Design the body of a drive wheel for an indoor cleaning robot. It joins a soft tyre to the axle. 2,000 are needed a year.

Datum: the outer face of the axle's flange, on the axle's line.

- The flange is 34 mm across, with three M4 threads on a 26 mm circle. A 12 mm spigot stands 3 mm out of it.
- The tyre is moulded on afterwards. Its bore is 108 mm, its width 26 mm, and its middle lies 10 mm inboard of the datum.
- A fixed bearing housing, 34.4 mm across, ends 6 mm inboard. The gear case's flat face lies 28 mm inboard.
- Load: 350 N on the tread if the full robot rocks onto one wheel; 3 Nm of drive torque.
- Hair and grit lie on the floor, and hair must not wind its way into the bearing.
- The wheel is changed from outside with a hand tool.

Bolting face, tyre seat and hair guard can be one moulding. PA6-GF30 is stiff enough for a 3 mm disc and withstands the heat of moulding a tyre over it.

The disc lies against the flange and the rim reaches 23 mm inboard, which leaves 5 mm to the gear case. The tread's load therefore acts 11.5 mm inboard of the disc's middle. Six ribs, 2 mm thick and 14 mm deep, tie rim and disc together against that offset.

A collar on the disc reaches 16 mm inboard. It overlaps the bearing housing by 10 mm with about 2.6 mm of air round it, so hair has to turn back on itself to reach the bearing.

Three 4.5 mm holes take the screws: 3 Nm / 13 mm / 3 = 77 N each. The bore of 12.1 mm centres the wheel on the spigot. Everything hollow opens inboard, so the mould parts at the rim's inner edge and needs no slides.

The model, in CadQuery:

```python
"""Wheel hub. z points outboard along the axle; the datum, the outer face of the axle's flange, lies at z = 47."""

import cadquery as cq

WALL = 3
FINE_DRAFT = 0.6
CLEAR = {2.5: 2.9, 2.9: 3.4, 3: 3.4, 3.5: 4, 4: 4.5, 5: 5.5, 6: 6.6, 8: 9}  # clearance holes, by screw

WHEEL_W = 26
TRACK = 290
RIM_D = 108
ARM_X = 108
WHEEL_BEARING = (12, 17.1, 28, 8)
FLANGE_Z = (43, 47)
WHEEL_BOLTS = (26, 3, 60)  # bolt circle diameter, count, angle of the first from +x
WHEEL_Z = TRACK / 2 - WHEEL_W / 2 - ARM_X

rim, web, top = RIM_D / 2, FLANGE_Z[1], WHEEL_Z + WHEEL_W
bore = WHEEL_BEARING[0] / 2 + 0.05

hub = (
    cq.Workplane("XZ")
    .polyline([
        (bore, web), (19.5, web), (19.7, web - 16), (21.5, web - 16), (21.7, web),
        (rim - WALL - 0.6, web), (rim - WALL - 0.2, WHEEL_Z),
        (rim, WHEEL_Z), (rim - 0.4, top), (bore, top),
    ])
    .close()
    .revolve(360, (0, 0, 0), (0, 1, 0))
)

# ribs, narrowing inboard from the web
ribs = (
    cq.Workplane(cq.Plane(origin=(0, 0, web), xDir=(1, 0, 0), normal=(0, 0, -1)))
    .polarArray(rim / 2 + 9.25, 0, 360, 6)
    .rect(rim - 22.5, 2)
    .extrude(14, taper=FINE_DRAFT)
)

bolt_d, bolt_count, bolt_start = WHEEL_BOLTS
bolt_holes = (
    cq.Workplane("XY", origin=(0, 0, web))
    .polarArray(bolt_d / 2, bolt_start, 360, bolt_count)
    .circle(CLEAR[4] / 2)
    .extrude(top - web)
)

result = hub.union(ribs).cut(bolt_holes)
```
